This is the middle layer of a small servo's case. It surrounds the motor and must carry away its 2.7 W of steady heat. Datum: centre of the body, lower seam; x points to the motor end.

- Outline flush with its neighbours: 40.16 × 20.16 mm, corners 1.3 mm. Seams 19.5 mm apart.
- Motor: 17 mm across, upright at x = 9.62, from z = −0.1 to 17.9, lowered in from above.
- The deck above enters by 1.6 mm with a plug of 37.96 × 17.96 mm, which leaves the corners free. Its two legs for the control board, 3.7 mm across at (−1.8, ±5.5), run down through the body to z = −0.4.
- The bottom cover's lips enter by 0.8 mm, within the same outline.
- Four 2 mm screws pass through at (±17.7, ±7.7).
- An angle sensor at x = −10.08 needs room out to y = ±8.7.
- A lead's soft neck, 6 mm wide and 3.4 mm high, to be squeezed to 3 mm so that it grips the lead, crosses the end wall at −x, centred on the lower seam.
- 20,000 a year.

Heat decides the material, and everything inside runs straight up, so an extrusion in 6063-T6 suits. It needs no draft, which would spoil the fit around the motor.

The wall is 1 mm. A ring separates the motor from the sensor's room, and the motor hole is extruded undersize, then bored to 17.1 mm. That leaves 0.05 mm a side for heat paste and 1.5 mm of metal at the side walls. A 0.35 mm lead-in guides the motor.

Each screw hole opens into one of the two large voids, so the die needs no separate slender core for it.

Sawing and facing give the 19.5 mm length. Two features can't be extruded and are milled: a step 1.7 mm deep across the motor ring, which clears the deck's 1.6 mm plug, and a notch 6 mm wide and 1.5 mm deep for the upper half of the lead's neck.

The part in OpenSCAD (millimetres):

```openscad
// Middle case.

$fn = 96;
eps = 0.01;

LENGTH = 40.16;
WIDTH = 20.16;
CORNER_R = 1.3;
WALL = 1.0;
CASE_Z = 4.5;
DECK_Z = 24.0;
SCREW_X = 17.7;
SCREW_Y = 7.7;
SCREW_CLEAR = 2.3;
CORNER_BOSS_R = 2.1;
SCREWS = [for (i = [-1, 1], j = [-1, 1]) [i * SCREW_X, j * SCREW_Y]];

// module, teeth, profile shift; these two gear pairs set the motor's place
MOTOR_PINION = [0.3, 10, 0.35];
FIRST_WHEEL = [0.3, 48, -0.35];
THIRD_PINION = [0.4, 12, 0.5];
OUTPUT_WHEEL = [0.4, 43, -0.5];

function centres(pinion, wheel) = pinion[0] * (pinion[1] + wheel[1]) / 2;

OUTPUT_X = 10 - LENGTH / 2;
CENTRE_X = OUTPUT_X + centres(THIRD_PINION, OUTPUT_WHEEL);
MOTOR_X = CENTRE_X + centres(MOTOR_PINION, FIRST_WHEEL);
DECK_UNDER_Z = 22.4;
MOTOR_D = 17;
MOTOR_PLAY = 0.1;  // heat paste fills the play
MOTOR_RING_T = 1.2;
MOTOR_RING_GAP = 4.0;
MOTOR_LEAD_IN = 0.35;
PORT_MOUTH = 1.6;
STEP_R = 1.05;
STEP_DEPTH = DECK_Z - DECK_UNDER_Z + 0.1;
NECK_W = 6.0;
NECK_H = 3.0;

height = DECK_Z - CASE_Z;

module rounded_rectangle(size, r) {
    offset(r) square([size[0] - 2 * r, size[1] - 2 * r], center = true);
}

// Chamfers the mouth, at z, of a hole of diameter d that runs down.
module lead_in(x, y, d, z, size = 0.2) {
    translate([x, y, z - 2 * size])
        cylinder(r1 = d / 2 - size, r2 = d / 2 + size + eps, h = 2 * size + eps);
}

// The room inside the case's walls, less a block at each corner, which meets the walls with radius r.
module case_room(inset, block_r, r) {
    block_fillet = block_r - 0.1;
    offset(r) offset(delta = -r)
        offset(r = -block_fillet) offset(delta = block_fillet) {
            square([LENGTH - 2 * inset, 2 * (SCREW_Y - block_r)], center = true);
            square([2 * (SCREW_X - block_r), WIDTH - 2 * inset], center = true);
        }
}

// Cuts the notch for the strain relief, centred on the seam at height z.
module lead_notch(z) {
    translate([-LENGTH / 2 + WALL / 2, 0, z])
        cube([WALL + 1.6, NECK_W, NECK_H], center = true);
}

// The space between the motor ring and the walls, rounded where the ring runs into them.
module gear_room() {
    intersection() {
        case_room(WALL, CORNER_BOSS_R, 0.4);
        offset(0.8) offset(delta = -0.8)
            difference() {
                translate([-LENGTH, -WIDTH / 2 + WALL])
                    square([LENGTH + MOTOR_X, WIDTH - 2 * WALL]);
                translate([MOTOR_X, 0])
                    circle(MOTOR_D / 2 + MOTOR_RING_T);
            }
    }
}

// The extruded section of the middle case: a thin wall, a ring that holds the motor, and four open screw ports.
module case_section() {
    difference() {
        rounded_rectangle([LENGTH, WIDTH], CORNER_R);
        gear_room();
        translate([LENGTH / 2 - WALL - MOTOR_RING_GAP / 2, 0])
            rounded_rectangle([MOTOR_RING_GAP, 2 * SCREW_Y], 0.4);
        for (p = SCREWS)
            translate(p) {
                circle(d = SCREW_CLEAR);
                if (p[0] < 0)
                    rotate(p[1] < 0 ? 45 : -45)
                        translate([0, -PORT_MOUTH / 2])
                            square([3, PORT_MOUTH]);
            }
    }
}

difference() {
    linear_extrude(height) case_section();
    translate([MOTOR_X, 0, -eps])
        cylinder(d = MOTOR_D + MOTOR_PLAY, h = height + 2 * eps);
    // the motor ring is milled down for the deck's spigot
    translate([0, 0, height - STEP_DEPTH])
        linear_extrude(STEP_DEPTH + eps) case_room(WALL, CORNER_BOSS_R, STEP_R);
    lead_in(MOTOR_X, 0, MOTOR_D + MOTOR_PLAY, height - STEP_DEPTH, MOTOR_LEAD_IN);
    lead_notch(0);
}
```
